This toothed pulley sits on the elbow motor of a robot arm and drives, through an HTD 5M belt 9 mm wide, a 31-tooth pulley 151 mm away. That pulley must reach 4,333 rpm while the motor stays within 7,000 rpm; the motor's peak torque is 4.45 N m. The motor shaft is 14 mm across with a 5 mm key standing 2.1 mm out of it. From its shoulder, the datum, the shaft runs 8.5 mm and ends in an M5 thread. A screw there holds a 40 mm cap, whose 13.8 mm spigot reaches 2 mm into the pulley's bore. The belt is fitted from the cap's side, in a closed, dry space. We need 4,000 a year.

The speeds allow a ratio of at most 7,000 / 4,333 = 1.62, so the pulley needs at least 31 / 1.62 = 19.2 teeth. I take 20, the smallest whole number that fits, because fewer teeth ask less torque of the motor. At the 15.9 mm pitch radius the belt then pulls 4.45 / 0.0159 = 280 N.

The pulley is turned from 6061-T6, its teeth are milled and its keyway is broached. Anodising hardens the teeth. It has one flange, 1 mm thick and 2 mm above the teeth, on the motor's side. The cap is the other flange, so the belt slides on before the cap closes it in.

The toothed face is 10 mm wide, which leaves the belt 1 mm of play. Total length is 11 mm: the shaft ends 0.5 mm short of the cap's spigot, so the screw clamps the pulley and not the shaft. Between the keyway's corners and the tooth roots 3.6 mm of metal remains.

The model, in build123d:

```python
"""Large pulley."""

from collections import namedtuple
from math import acos, atan2, cos, pi, radians, sin, sqrt, tan
from build123d import *

LEAD = 0.5
POINT = tan(radians(20))  # the cone of a 140 degree drill
PITCH = {3: 0.5, 4: 0.7, 5: 0.8, 6: 1, 8: 1.25, 10: 1.5}
Bolts = namedtuple("Bolts", "count circle size start arc empty", defaults=[360, ()])  # empty: places without a screw
Hat = namedtuple("Hat", "size ratio flange thick outer body length inner cup shaft bore tail grams")
HAT = dict(
    S=Hat(32, 50, 134, 22, Bolts(12, 124, 5, 15), 110, 52, Bolts(10, 96, 5, -3), 81, 45, 36, 31, (1400, 720, 680, 760)),
    R=Hat(17, 50, 80, 16, Bolts(8, 73, 3, 22.5), 62, 44, Bolts(8, 54, 3, 22.5), 43, 25, 19, 21, (450, 190, 230, 200)),
)
Frame = namedtuple("Frame", "side corner pilot bolts shaft collar plate reach key end_screw magnet bearing brake encoder")
FRAME = {
    60: Frame(60, 4, 50, Bolts(4, 70, 5, 45), 14, 17, 6, 10, 5, 5, 32, (35, 8), 36, 20),
    40: Frame(40, 2, 30, Bolts(2, 46, 4, 45), 8, 10, 5, 7, 2, 3, 20, (19, 5), 22, 16),
}
Motor = namedtuple("Motor", "frame stator torque belt grams")  # belt: the width that its shaft is made for
MOTOR = {600: Motor(60, 92, 1.91, 12, (1160, 400)), 400: Motor(60, 70, 1.27, 9, (820, 280)), 100: Motor(40, 46, 0.32, 6, (300, 85))}
WATTS = dict(S=400, L=600, U=400, R=100, B=100, T=100)
BELT = {axis: MOTOR[watts].belt for axis, watts in WATTS.items()} | dict(S=MOTOR[600].belt)  # S shares its belt's width and its motor's pulley with L
BELT_PLAY = 1
Tooth = namedtuple("Tooth", "under depth root tip back")  # grooves of HTD 5M and 3M; root and tip are radii
TOOTH, FLARE = {5: Tooth(0.57, 2.16, 1.56, 0.48, 1.7), 3: Tooth(0.38, 1.28, 0.91, 0.26, 1.2)}, radians(7)
Stage = namedtuple("Stage", "pitch motor gear")  # at the rated torque and at the peak the L belt pulls 92 and 184 N, the S belt 67 and 221 N
STAGE = dict(S=Stage(5, 24, 40), L=Stage(5, 24, 48), U=Stage(5, 20, 31), R=Stage(3, 24, 36), B=Stage(3, 24, 36), T=Stage(3, 24, 20))
RIM, RIM_OVER = 1, 2  # a pulley's flange: thickness, and height over the teeth
HUB = dict(S=(57, 12, 4), R=(34, 9, 3))  # pulleys on hollow shafts: hub diameter, length, set screw
UP = (0, 0, 1)
RIGHT = (1, 0, 0)
BACK = (0, 1, 0)


def at(x, y, z, out=UP):
    """A place on a face that looks toward out."""
    return Plane((x, y, z), BACK if out[0] else RIGHT, out).location


def contour(circles, inset=0.0):
    """The outline that runs anticlockwise round circles (u, v, radius), like a belt. A negative radius is a hollow."""
    circles = [(Vector(u, v), r - inset) for u, v, r in circles]
    pairs = list(zip(circles, circles[1:] + circles[:1]))
    normals = [atan2((b - a).Y, (b - a).X) - acos((r - s) / (b - a).length) for (a, r), (b, s) in pairs]
    edges = []
    for k, ((a, r), (b, s)) in enumerate(pairs):
        first, last = normals[k - 1], normals[k]
        turn = (last - first) % (2 * pi) if r > 0 else -((first - last) % (2 * pi))
        rays = [Vector(cos(t), sin(t)) for t in (first, first + turn / 2, last)]
        edges += [Edge.make_three_point_arc(*(a + ray * r for ray in rays)), Edge.make_line(a + rays[2] * r, b + rays[2] * s)]
    return Wire(edges)


def turned(profile, place=Location()):
    """The solid of a profile of (radius, z), turned about the z axis of place."""
    return place * Solid.revolve(Face(Wire.make_polygon([(r, 0, z) for r, z in profile])), 360, Axis.Z)


def block(x0, x1, y0, y1, z0, z1):
    return Solid.make_box(x1 - x0, y1 - y0, z1 - z0, Plane((x0, y0, z0)))


def broken(profile, *points):
    """A turning profile with a lead-in chamfer at the corners of these numbers."""
    result = []
    for k, corner in enumerate(profile):
        if k not in points:
            result.append(corner)
            continue
        for other in (profile[k - 1], profile[(k + 1) % len(profile)]):
            spot = Vector(corner) + (Vector(other) - Vector(corner)).normalized() * LEAD
            result.append((spot.X, spot.Y))
    return result


class Tapped(namedtuple("Tapped", "places size depth through pitch", defaults=[False, None])):
    """Threaded holes; blind ones are drilled two pitches deeper."""

    def solids(self):
        pitch = self.pitch or PITCH[self.size]
        r, core, drilled = self.size / 2, (self.size - pitch) / 2, self.depth + 2 * pitch
        end = [(0, -self.depth)] if self.through else [(core, -self.depth), (core, -drilled), (0, -drilled - POINT * core)]
        return [turned([(0, 0.1), (r, 0.1), (r, -self.depth), *end], place) for place in self.places]


def machine(*features):
    """Cuts the features out of the part that is being built."""
    for feature in features:
        add(feature.solids(), mode=Mode.SUBTRACT)


def turned_piece(profile, *features):
    with BuildPart() as piece:
        with BuildSketch(Plane.XZ):
            Polygon(*profile, align=None)
        revolve(axis=Axis.Z)
        machine(*features)
    return piece.part


Pulley = namedtuple("Pulley", "pitch teeth face bore key hub")


def pulley_sizes(axis, end):
    """The pulley at the motor's or the gear's end of an axis's belt."""
    stage, frame, hub = STAGE[axis], FRAME[MOTOR[WATTS[axis]].frame], HUB.get(axis) if end == "gear" else None
    return Pulley(stage.pitch, getattr(stage, end), BELT[axis] + BELT_PLAY, HAT[axis].shaft if hub else frame.shaft, frame.key, hub)


PULLEY = {"Large pulley": pulley_sizes("U", "motor"), "Wide pulley": pulley_sizes("L", "motor"), "Small pulley": pulley_sizes("B", "motor"),
          **{f"{axis} pulley": pulley_sizes(axis, "gear") for axis in STAGE}}
KEYWAY = {5: 2.3, 2: 1}  # depth in the hub, DIN 6885


def tip_radius(pitch, teeth):
    return pitch * teeth / (2 * pi) - TOOTH[pitch].under


def pulley_profile(wheel):
    tip, bore, top = tip_radius(wheel.pitch, wheel.teeth), wheel.bore / 2, RIM + wheel.face
    bottom = -wheel.hub[1] if wheel.hub else 0
    hub = [(wheel.hub[0] / 2, bottom), (wheel.hub[0] / 2, 0)] if wheel.hub else []
    profile = [*hub, (tip + RIM_OVER, 0), (tip + RIM_OVER, RIM), (tip, RIM), (tip, top), (bore, top), (bore, bottom)]
    return broken(profile, len(profile) - 1)


def hub_screws(wheel):
    d, length, size = wheel.hub
    return Tapped([at(d / 2, 0, -length / 2, RIGHT), at(0, d / 2, -length / 2, BACK)], size, (d - wheel.bore) / 2 + 0.5, True)


def groove_line(wheel):
    """The circles of the groove on +x: a tip radius, the root, and the next tip radius; the flanks between them flare."""
    tooth, tip = TOOTH[wheel.pitch], tip_radius(wheel.pitch, wheel.teeth)
    half = (tooth.root + tooth.tip) / cos(FLARE)
    crest = sqrt((tip - tooth.tip) ** 2 - half**2)
    return [(crest, -half, tooth.tip), (tip - tooth.depth + tooth.root, 0, -tooth.root), (crest, half, tooth.tip)]


def tooth_line(wheel):
    turns = [2 * pi * k / wheel.teeth for k in range(wheel.teeth)]
    return [(u * cos(t) - v * sin(t), u * sin(t) + v * cos(t), r) for t in turns for u, v, r in groove_line(wheel)]


name = "Large pulley"

wheel = PULLEY[name]
with BuildPart() as piece:
    add(turned_piece(pulley_profile(wheel)))
    with BuildSketch(Plane.XY.offset(RIM)):
        Circle(tip_radius(wheel.pitch, wheel.teeth) + 1)
    extrude(amount=wheel.face, mode=Mode.SUBTRACT)
    with BuildSketch(Plane.XY.offset(RIM)):
        add(Face(contour(tooth_line(wheel))))
        Circle(wheel.bore / 2, mode=Mode.SUBTRACT)
    extrude(amount=wheel.face)
    if wheel.hub:
        machine(hub_screws(wheel))
    else:
        add(block(0, wheel.bore / 2 + KEYWAY[wheel.key], -wheel.key / 2, wheel.key / 2, 0, RIM + wheel.face), mode=Mode.SUBTRACT)

result = piece.part
```
